- Purpose: ties the two rear landing legs of a spraying drone together under its deck, so that they don't splay on landing.
- Datum: the drone's centre line, x across, y to the rear.
- It bolts up against the flat undersides of the leg fittings, which are level with each other. M4 bolts pass at (±126.7, 187.2) and (±148.9, 168.5), each through a plain aluminium spacer, 8 mm outside and 18 mm long, that stands inside the tie.
- Between the legs hangs a lift-out tank. Its rear face is at y = 182 and spans about 70 either side of the centre line. The tank must never touch the bar.
- Load: in a hard landing each leg brings up to 35 N m, which bends the tie in the vertical plane.
- Mud, rain and crop chemicals.
- 300 a year.

A straight tie between the inner bolts would run at y = 187. At 20 mm wide it would reach forward to 177 and cut into the tank. The bar therefore runs behind the tank at y = 206, which leaves 14 mm, and bends 40° at each end to follow the line of the two bolts.

It is a square tube, 20 x 20 x 1 mm. Flat sides seat against the leg fittings, and a closed section is stiff for its mass. If the bar took the 35 N m alone, it would see about 99 MPa at the bolt holes. That is close to the least yield of 6061-T4 but below it, and the deck shares the load.

The T4 temper bends more readily than T6. The bend radius is 60 mm, three times the tube's width. The straight ends begin before the first bolt, so both bolts clamp on flat metal. The spacers slide in from the open ends and fill the 18 mm between the walls; without them the bolts would squeeze the tube in and work loose. The holes are drilled after bending, which keeps them true to the legs.

The part in FreeCAD (millimetres):

```python
"""Cross bar. Bolted under the flanges of both rear sockets, it keeps the legs from splaying."""

import math
import FreeCAD as App
import Part
from FreeCAD import Vector

CLEAR = {3: 3.4, 4: 4.5, 5: 5.5}  # clearance holes, ISO 273 medium
LEG_TIP = (244.5, 338.5)
GEAR_Y = -33.5
LEG_HEADING = 50
FLANGE_BOLT_X = -166
FLANGE_Y = 14.5
BAR, BAR_WALL, BAR_Y, BAR_BEND_R, BAR_END = 20, 1, 206, 60, 20.5  # a square tube ties the rear leg sockets together
BAR_TURN = 90 - LEG_HEADING  # the angle of each bend


def tan(degrees):
    return math.tan(math.radians(degrees))


def cos(degrees):
    return math.cos(math.radians(degrees))


def sin(degrees):
    return math.sin(math.radians(degrees))


def spot(place, x=0.0, y=0.0, z=0.0):
    return place.multVec(Vector(x, y, z))


def leg_place(side, end):
    """On the floor under the tip of a leg, x outward."""
    heading = math.degrees(math.atan2(end * sin(LEG_HEADING), side * cos(LEG_HEADING)))
    return App.Placement(Vector(side * LEG_TIP[0], GEAR_Y + end * LEG_TIP[1], 0), App.Rotation(Vector(0, 0, 1), heading))


LEGS = [(1, 1), (-1, -1), (-1, 1), (1, -1)]  # side and end
LEG_BOLTS = [spot(leg_place(*leg), FLANGE_BOLT_X, y) for leg in LEGS for y in (-FLANGE_Y, FLANGE_Y)]
BAR_BOLTS = [bolt for bolt in LEG_BOLTS if bolt.y > 0]


def bar_path():
    """The points of the cross bar's middle line, from left to right: an end, three on each bend, an end."""
    bolt = spot(leg_place(1, 1), FLANGE_BOLT_X)
    corner_x = bolt.x - (BAR_Y - bolt.y) * tan(LEG_HEADING)
    bend_x = corner_x - BAR_BEND_R * tan(BAR_TURN / 2)
    half = [
        Vector(bend_x + BAR_BEND_R * sin(angle), BAR_Y - BAR_BEND_R * (1 - cos(angle)), 0)
        for angle in (0, BAR_TURN / 2, BAR_TURN)
    ]
    half.append(spot(leg_place(1, 1), FLANGE_BOLT_X, -BAR_END))
    return [Vector(-p.x, p.y, 0) for p in reversed(half)] + half


def rounded_square(size, radius):
    """A square outline with round corners, across the x axis."""
    half = size / 2
    flat = half - radius
    middle = flat + radius * cos(45)
    side = Part.LineSegment(Vector(0, half, -flat), Vector(0, half, flat)).toShape()
    corner = Part.Arc(Vector(0, half, flat), Vector(0, middle, middle), Vector(0, flat, half)).toShape()
    edges = []
    for angle in (0, 90, 180, 270):
        edges += [edge.rotated(Vector(0, 0, 0), Vector(1, 0, 0), angle) for edge in (side, corner)]
    return Part.Wire(edges)


p = bar_path()
path = Part.Wire([
    Part.LineSegment(p[0], p[1]).toShape(),
    Part.Arc(p[1], p[2], p[3]).toShape(),
    Part.LineSegment(p[3], p[4]).toShape(),
    Part.Arc(p[4], p[5], p[6]).toShape(),
    Part.LineSegment(p[6], p[7]).toShape(),
])


def sweep(outline):
    """Sweep an outline along the path, from its left end."""
    profile = outline.rotated(Vector(0, 0, 0), Vector(0, 0, 1), BAR_TURN).translated(p[0])
    return path.makePipeShell([profile], True, False)


part = sweep(rounded_square(BAR, 2)).cut(sweep(rounded_square(BAR - 2 * BAR_WALL, 2 - BAR_WALL)))
for bolt in BAR_BOLTS:
    part = part.cut(Part.makeCylinder(CLEAR[4] / 2, BAR, Vector(bolt.x, bolt.y, -BAR / 2)))

result = part.removeSplitter()
Part.show(result)
```
